This is the hinged front of an indoor switch box, 2,000 a year, which must keep fingers and falling dirt out without a gasket. Measure from the lower left corner of the box's front rim; the box is 307.8 mm long and 221 mm high. Two 5 mm hinge pins stand upright at 312.4 mm, 19.7 mm behind the rim, in fixed knuckles 30 mm long centred at heights 35.2 and 185.8 mm. A 3 mm thick sprung latch comes forward 1.7 to 4.7 mm left of the box, hooks over an edge at height 143.5 mm and needs 23 mm of free height below it. A 9 mm collar sits at (107.9, 184). A nameplate takes four 3.5 mm rivets, 97.4 by 166 mm apart, centred at (54.8, 126.5). A pole handle sweeps past 32.5 mm left of the box and slopes in to a hub on the box's left wall, 48 mm behind the rim. Beside the cover, at heights 117 to 128 mm, a fixed padlock ear comes to 13.4 mm left of the box. The cover carries its own weight and about 8 N from a sprung lever behind it.

With no gasket, overlap has to do the sealing. The cover is a 328 x 225 mm tray with a 16 mm lip that reaches 14 mm past the box's rim and leaves 0.5 mm above and below. On the left it runs 11.5 mm past the box, to take in the latch, which leaves 1.9 mm to the padlock ear. The handle's arms pass 21 mm clear, but at each end of the throw the slope to its hub comes within 6 mm of the lip.

It is 1.5 mm DC01, laser-cut, folded and powder-coated. The hinge is curled from the right lip: two 30 mm knuckles with a 5.3 mm bore, placed between the fixed ones, so no separate hinge half is welded on. Two notches, 30.6 mm long, let the lip swing past the fixed knuckles.

The latch slot is 7.1 x 23.2 mm, with its upper edge at 143.5 mm as the catch. The collar hole is 9.1 mm and the rivet holes 3.6 mm. Small reliefs separate the folds at the corners. The top lip also has two 3.5 mm holes.

The part in CadQuery (millimetres):

```python
"""Cover.

The origin is the cover's own lower left front corner, with x to the right, y to the rear and z up.
The brief's datum, the corner of the box's rim, lies at (11.5, 1.9, 2).
"""

from math import cos, radians, sin
import cadquery as cq

T = 1.5
RELIEF = 0.8
WIDTH, HEIGHT, LIP = 328, 225, 16  # cover
MID = HEIGHT / 2
LIP_HOLES = [(47, 9.5), (220, 9.5)]
NAMEPLATE_AT = (66.3, 128.5)
NAMEPLATE_HOLE = 3.6
NAMEPLATE_RIVETS = [(x, y) for x in (-48.7, 48.7) for y in (-83, 83)]
KNUCKLE_R = 2.65
KNUCKLE_L = 30
KNUCKLE_Z = 45
CURL = 290
END_PLAY = 0.3
HINGE, LEAF_Z = (WIDTH - T - KNUCKLE_R, 21.6), KNUCKLE_Z + KNUCKLE_L + END_PLAY
LATCH_SLOT = (4.6, 11.7, 122.3, 145.5)
OVERRIDE_AT = (119.4, 186)
COLLAR_NECK = 9


def on_curl(radius, angle):
    """A point on the hinge curl."""
    a = radians(angle)
    return (HINGE[0] + radius * cos(a), HINGE[1] + radius * sin(a))


inset = 2 * T + RELIEF

# top and bottom lips folded from the front
length = WIDTH - 2 * inset
inside = (
    cq.Workplane("XY")
    .box(length, LIP, HEIGHT - 2 * T, centered=False)
    .edges("|X and <Y")
    .fillet(T)
    .translate((0, T, T))
)
body = (
    cq.Workplane("XY")
    .box(length, LIP, HEIGHT, centered=False)
    .edges("|X and <Y")
    .fillet(2 * T)
    .cut(inside)
    .translate((inset, 0, 0))
)

# side lips
length = HEIGHT - 2 * inset
inside = (
    cq.Workplane("XY")
    .box(WIDTH - 2 * T, LIP, length, centered=False)
    .edges("|Z and <Y")
    .fillet(T)
    .translate((T, T, 0))
)
sides = (
    cq.Workplane("XY")
    .box(WIDTH, LIP, length, centered=False)
    .edges("|Z and <Y")
    .fillet(2 * T)
    .cut(inside)
    .translate((0, 0, inset))
)
body = body.union(sides)

# folded corners with reliefs
lips = cq.Workplane("XZ", origin=(WIDTH / 2, LIP, MID))
body = body.union(
    lips.rarray(1, HEIGHT - T, 1, 2).rect(WIDTH - T, T).extrude(LIP - 2 * T)
)
body = body.union(
    lips.rarray(WIDTH - T, 1, 2, 1)
    .rect(T, HEIGHT - 2 * (T + END_PLAY))
    .extrude(LIP - 2 * T)
)

# hinge knuckles
knuckle = (
    cq.Workplane("XY", origin=(0, 0, MID))
    .moveTo(WIDTH, LIP)
    .lineTo(WIDTH, HINGE[1])
    .threePointArc(on_curl(KNUCKLE_R + T, CURL / 2), on_curl(KNUCKLE_R + T, CURL))
    .lineTo(*on_curl(KNUCKLE_R, CURL))
    .threePointArc(on_curl(KNUCKLE_R, CURL / 2), (WIDTH - T, HINGE[1]))
    .lineTo(WIDTH - T, LIP)
    .close()
    .extrude(KNUCKLE_L / 2, both=True)
)
for z in (-KNUCKLE_Z, KNUCKLE_Z):
    body = body.union(knuckle.translate((0, 0, z)))

# openings in the front
x0, x1, y0, y1 = LATCH_SLOT
body = body.cut(
    cq.Workplane("XZ")
    .center((x0 + x1) / 2, (y0 + y1) / 2)
    .rect(x1 - x0, y1 - y0)
    .extrude(-T)
    .edges("|Y")
    .fillet(0.8)
)
body = body.cut(
    cq.Workplane("XZ")
    .pushPoints([OVERRIDE_AT])
    .circle(COLLAR_NECK / 2 + 0.05)
    .extrude(-T)
)
body = body.cut(
    cq.Workplane("XZ", origin=(NAMEPLATE_AT[0], 0, NAMEPLATE_AT[1]))
    .pushPoints(NAMEPLATE_RIVETS)
    .circle(NAMEPLATE_HOLE / 2)
    .extrude(-T)
)

# clears the leaves when open
body = body.cut(
    cq.Workplane("YZ", origin=(WIDTH - T, 0, MID))
    .pushPoints([(LIP, -LEAF_Z), (LIP, LEAF_Z)])
    .rect(18, KNUCKLE_L + 2 * END_PLAY)
    .extrude(T)
    .edges("|X")
    .fillet(1)
)

body = body.cut(
    cq.Workplane("XY", origin=(0, 0, HEIGHT))
    .pushPoints(LIP_HOLES)
    .circle(1.75)
    .extrude(-T)
)

result = body
```
